This is the fixed half of a drone arm's fold. Datum: the arm's axis at the split, x outboard, y toward the latch, z up.

A carbon tube, 40 mm outside and 37 inside, arrives from inboard and ends at x = −12. Leads run through it. The moving half turns 115 degrees on an 8 mm vertical pin at x = 0, y = −31. Its knuckle reaches 7.5 mm from the pin's axis, but 9 mm at its rounded corner toward the arm's axis, and is 26 mm high over its bush flanges. Its end face meets yours only at y below −6.

On the other side an M5 swing bolt pivots on a 10 mm vertical barrel at x = −22, y = 33, and pulls outboard with 1.8 kN. Its 12 mm high lever lies over it when shut. The pin then pulls with 2.8 kN. A spring leaf, 12 mm wide, needs two M3 threads at x = −52 and −60 on the latch side, at y = 25.

The rotor lifts 150 N at x = 435. Spray mist is constant. We build 900 a year.

The lift bends the split with 150 N x 435 mm = 65 N m, so its faces must touch as far above and below the axis as they can. I relieve the middle of the face by 0.5 mm over 26.2 mm of height, which leaves contact only at top and bottom.

The half is milled from 7075 and anodised. It reaches 72 mm inboard of the split. The tube enters a 40.3 mm seat for 60 mm and is bonded, and four M3 screws pin it on a flat.

The pin's fork is 26.2 mm wide, 0.1 mm a side over the bush flanges. Its arms are 9.4 mm thick, so 2.8 kN bears with 2,800/(2 x 9.4 x 8) = 19 MPa. The bolt's ears leave 12.3 mm for the lever and are 4.85 mm thick, which also gives 19 MPa under 1.8 kN. Both forks have chamfered mouths to guide the parts in. The leaf's threads go into a flat with 4.85 mm of metal over the tube seat.

The model, in CadQuery:

```python
"""Inner hinge."""

from math import acos, atan2, cos, hypot, radians, sin, sqrt, tan
import cadquery as cq

BOND = 0.3
LEAD_IN = 0.5
TUBE_D, TUBE_BORE = 40, 37
TUBE_SEAT = (TUBE_D + BOND) / 2
SLEEVE_R, PAD_Y, PAD_Z = 22.5, 25, 9
PIN_PITCH, PIN_RISE, PIN_THREAD = 11, 5.5, 7  # the four screws that pin a sleeve to its tube
HINGE_L = 72
HINGE_SHOULDER = 12
HINGE_WAY = TUBE_BORE
HINGE_PINS = 40
WAY_CHAMFER, SPLIT_RELIEF = 1, (-6, 0.5)  # the split's relief: the y from which the moving half has its own, and the depth of the one here
FOLD = 115  # the moving half's swing, in degrees
KNUCKLE_Y, KNUCKLE_R, KNUCKLE_Z, KNUCKLE_BLOCK = -31, 7.5, 12, 16
KNUCKLE_NOTCH = KNUCKLE_R / tan(radians((180 - FOLD) / 2))  # the notch's corner meets the moving half's side when folded
NOTCH_Y, HINGE_PIN_D, BUSH = -21, 8, (10, 9.5, 15, 1)  # bush: outside, length, flange, its thickness
FORK_Z = KNUCKLE_Z + BUSH[3] + 0.1
CUTTER_R = 5.2  # inside corners of milled outlines
BOLT_Y = 33
ANCHOR_X = -22
BARREL_D = 10
LUG_Z = 11
EAR_Y = 41
EARS_L = 32
EAR_BLEND = 8
LATCH_T = 12
LATCH_FORK_Z = LATCH_T / 2 + 0.15
LEAF_W = 12
LEAF_SCREWS = (-52, -60)


def flare(mouth, half, length):
    """The chamfers at the mouth of a fork. The workplane's x axis points out of the mouth, its y axis across the gap."""
    return (
        mouth.polyline([(0, -half - LEAD_IN), (0, half + LEAD_IN), (-2 * LEAD_IN, half - LEAD_IN), (-2 * LEAD_IN, LEAD_IN - half)])
        .close()
        .extrude(length / 2, both=True)
    )


def pad_tangent(half):
    """Where the flank of a flat pad, half its width given, meets the round of the sleeve."""
    a = atan2(half, PAD_Y) + acos(SLEEVE_R / hypot(PAD_Y, half))
    return SLEEVE_R * cos(a), SLEEVE_R * sin(a)


outside, inside, way = KNUCKLE_Y - KNUCKLE_R, KNUCKLE_Y + KNUCKLE_R, HINGE_WAY / 2

# An arm sleeve across its tube: a round with flat pads
leaf_y, leaf_z = pad_tangent(LEAF_W / 2)
pin_y, pin_z = pad_tangent(PAD_Z)
sleeve = (
    cq.Workplane("YZ")
    .moveTo(leaf_y, -leaf_z)
    .lineTo(PAD_Y, -LEAF_W / 2)
    .lineTo(PAD_Y, LEAF_W / 2)
    .lineTo(leaf_y, leaf_z)
    .threePointArc((0, SLEEVE_R), (-pin_y, pin_z))
    .lineTo(-PAD_Y, PAD_Z)
    .lineTo(-PAD_Y, -PAD_Z)
    .lineTo(-pin_y, -pin_z)
    .threePointArc((0, -SLEEVE_R), (leaf_y, -leaf_z))
    .close()
    .extrude(-HINGE_L)
)

# The ears, blended into the round
blend_y = sqrt((SLEEVE_R + EAR_BLEND) ** 2 - (LUG_Z + EAR_BLEND) ** 2)
k = SLEEVE_R / (SLEEVE_R + EAR_BLEND)
round_y, round_z = k * blend_y, k * (LUG_Z + EAR_BLEND)
ears = (
    cq.Workplane("YZ")
    .moveTo(EAR_Y, -LUG_Z)
    .lineTo(EAR_Y, LUG_Z)
    .lineTo(blend_y, LUG_Z)
    .tangentArcPoint((round_y, round_z), relative=False)
    .threePointArc((-SLEEVE_R, 0), (round_y, -round_z))
    .tangentArcPoint((blend_y, -LUG_Z), relative=False)
    .close()
    .extrude(-EARS_L)
)

knuckle = cq.Workplane("XY", origin=(-KNUCKLE_BLOCK, outside, 0)).box(
    KNUCKLE_BLOCK + KNUCKLE_R, -outside, 2 * SLEEVE_R, centered=(False, False, True)
)

# The plan of the whole half
x = ANCHOR_X
plan = (
    cq.Workplane("XY", origin=(0, 0, -HINGE_L / 2))
    .polyline([
        (0, PAD_Y), (x + 13, PAD_Y), (x + 7, EAR_Y), (x - 7, EAR_Y), (-EARS_L - 4, BOLT_Y - 3),
        (-HINGE_L, BOLT_Y - 3), (-HINGE_L, outside), (KNUCKLE_R, outside), (KNUCKLE_R, inside), (0, inside),
    ])
    .close()
    .extrude(HINGE_L)
)
plan = (
    plan.edges("|Z")
    .edges(cq.selectors.BoxSelector((x - 8, PAD_Y - 1, -HINGE_L), (x + 14, EAR_Y + 1, HINGE_L)))
    .fillet(CUTTER_R)
)
plan = plan.edges("|Z").edges(">X").edges(">Y").fillet(4)
plan = plan.edges("|Z").edges(">X").edges("<Y").fillet(7)

bore = (
    cq.Workplane("XY")
    .polyline([
        (0, 0), (0, way + WAY_CHAMFER), (-WAY_CHAMFER, way), (-HINGE_SHOULDER, way), (-HINGE_SHOULDER, TUBE_SEAT),
        (-HINGE_L + LEAD_IN, TUBE_SEAT), (-HINGE_L, TUBE_SEAT + LEAD_IN), (-HINGE_L, 0),
    ])
    .close()
    .revolve(360, (0, 0, 0), (1, 0, 0))
)

half = sleeve.union(ears).union(knuckle).intersect(plan).cut(bore)

# the fork for the other half's knuckle
fork = (
    cq.Workplane("XY", origin=(-KNUCKLE_NOTCH, NOTCH_Y - 30, 0))
    .box(30, 30, 2 * FORK_Z, centered=(False, False, True))
    .edges("|X")
    .fillet(3.2)
)
half = (
    half.cut(fork)
    .cut(flare(cq.Workplane("XZ", origin=(KNUCKLE_R, KNUCKLE_Y, 0)), FORK_Z, 2 * KNUCKLE_R))
    .cut(cq.Workplane("XY").box(2 * SPLIT_RELIEF[1], 2 * EAR_Y, 2 * FORK_Z))
)

# the fork for the bolt and the lever
latch_fork = cq.Workplane("XY", origin=(-HINGE_L, PAD_Y, 0)).box(
    HINGE_L, 20, 2 * LATCH_FORK_Z, centered=(False, False, True)
)
half = half.cut(latch_fork).cut(flare(cq.Workplane("YZ", origin=(ANCHOR_X, EAR_Y, 0)), LATCH_FORK_Z, 14))

# The hinge pin and the barrel
top = cq.Workplane("XY", origin=(0, 0, SLEEVE_R))
half = half.cut(top.center(0, KNUCKLE_Y).circle(HINGE_PIN_D / 2).extrude(-2 * SLEEVE_R))
top = cq.Workplane("XY", origin=(ANCHOR_X, BOLT_Y, SLEEVE_R))
half = half.cut(top.circle(BARREL_D / 2).extrude(-2 * SLEEVE_R))

# Seats of the four screws that pin a sleeve to its tube, and of the leaf's screws
inner_pins = (
    cq.Workplane("XZ", origin=(0, -PAD_Y, 0))
    .pushPoints([(-HINGE_PINS + dx, z) for dx in (0, -PIN_PITCH) for z in (PIN_RISE, -PIN_RISE)])
    .circle(3 / 2)
    .extrude(-PIN_THREAD)
)
leaf_seats = (
    cq.Workplane("XZ", origin=(0, PAD_Y, 0))
    .pushPoints([(sx, 0) for sx in LEAF_SCREWS])
    .circle(3 / 2)
    .extrude(PIN_THREAD)
)
half = half.cut(inner_pins).cut(leaf_seats)

result = half
```
